This web closes the back of a column module in a travelling gantry, and stiffens the column along the direction of travel.

- It fills the gap between two upright steel angles: 360 mm wide, with legs 5 mm thick.
- The module is 2,513 mm long, with a 12 mm end plate at each end; the web fits between the plates.
- Modules are joined end to end by M16 bolts inside the column. At both ends, a hand with a spanner must reach them through this web.
- Shear across the web: 1.4 kN at worst, in either direction.
- The whole machine has a tight mass limit, so spare steel counts.
- Rain and slurry must not collect.
- Quantity: 80 a year.

Separate diagonals would mean eight or so small pieces to cut, place and weld in each module. One laser-cut sheet of 3 mm S355 does the same work and brings its own geometry to the welding jig.

Seven triangular openings, turned alternately up and down, leave diagonals about 27 mm wide between two 16 mm edge strips, which are stitched to the angles. Corners have 8 mm radii. The worst shear puts 1.7 kN in a diagonal, 21 MPa. Buckling matters more: a strip 27 x 3 mm and 394 mm long, with its ends held by the sheet, carries about 3.2 kN.

At each end the triangles stop, and an opening of 220 x 328 mm lets a hand and spanner in. The angles have to carry the shear across that short bay. The sheet is 2,489 mm long, fits between the end plates, and is painted with the module.

The part in FreeCAD (millimetres):

```python
"""Column back lattice, laid flat: X runs up the column from the module's lower end, Y across it, and Z = 0 is the web's outer face."""

import math
import FreeCAD as App
import Part
from FreeCAD import Vector

COLUMN_WIDE, COLUMN_MODULE, COLUMN_TEETH = 460, 4, 200  # the column's width, then its rack's module and teeth
COLUMN_L = math.pi * COLUMN_MODULE * COLUMN_TEETH  # whole teeth, so that racks run on across joints
END_T = 12
WEB_T = 3
CHORD = 50
HAND_HOLE = (30, 250)  # reaches the joint bolts


def round_corners(solid, r):
    return solid.makeFillet(r, [e for e in solid.Edges if e.BoundBox.ZLength > WEB_T / 2])


def patch(x0, x1, y0, y1, r=0):
    box = Part.makeBox(abs(x1 - x0), abs(y1 - y0), WEB_T, Vector(min(x0, x1), min(y0, y1), 0))
    return round_corners(box, r) if r else box


def window(x0, x1, y0, y1, r=15):
    return patch(x0, x1, y0, y1, r)


width = COLUMN_WIDE - 2 * CHORD
openings = 7
hand_holes = True

length, high, start = COLUMN_L, width / 2 - 16, HAND_HOLE[1] if hand_holes else END_T
pitch = (length - 2 * start) / (openings + 1)
half = pitch - 26 * math.hypot(pitch, 2 * high) / (2 * high)

corners = [Vector(-half, -high, 0), Vector(half, -high, 0), Vector(0, high, 0)]
bay = Part.Face(Part.makePolygon(corners + corners[:1])).extrude(Vector(0, 0, WEB_T))
bay = round_corners(bay, 8)

cutouts = []
for k in range(openings):
    place = App.Placement(Vector(start + (k + 1) * pitch, 0, 0), App.Rotation(Vector(0, 0, 1), 180 * (k % 2)))
    cutouts.append(bay.transformed(place.toMatrix()))
if hand_holes:
    cutouts.append(window(*HAND_HOLE, -high, high))
    cutouts.append(window(length - HAND_HOLE[0], length - HAND_HOLE[1], -high, high))

part = patch(END_T, length - END_T, -width / 2, width / 2).cut(cutouts)

result = part
Part.show(result)
```
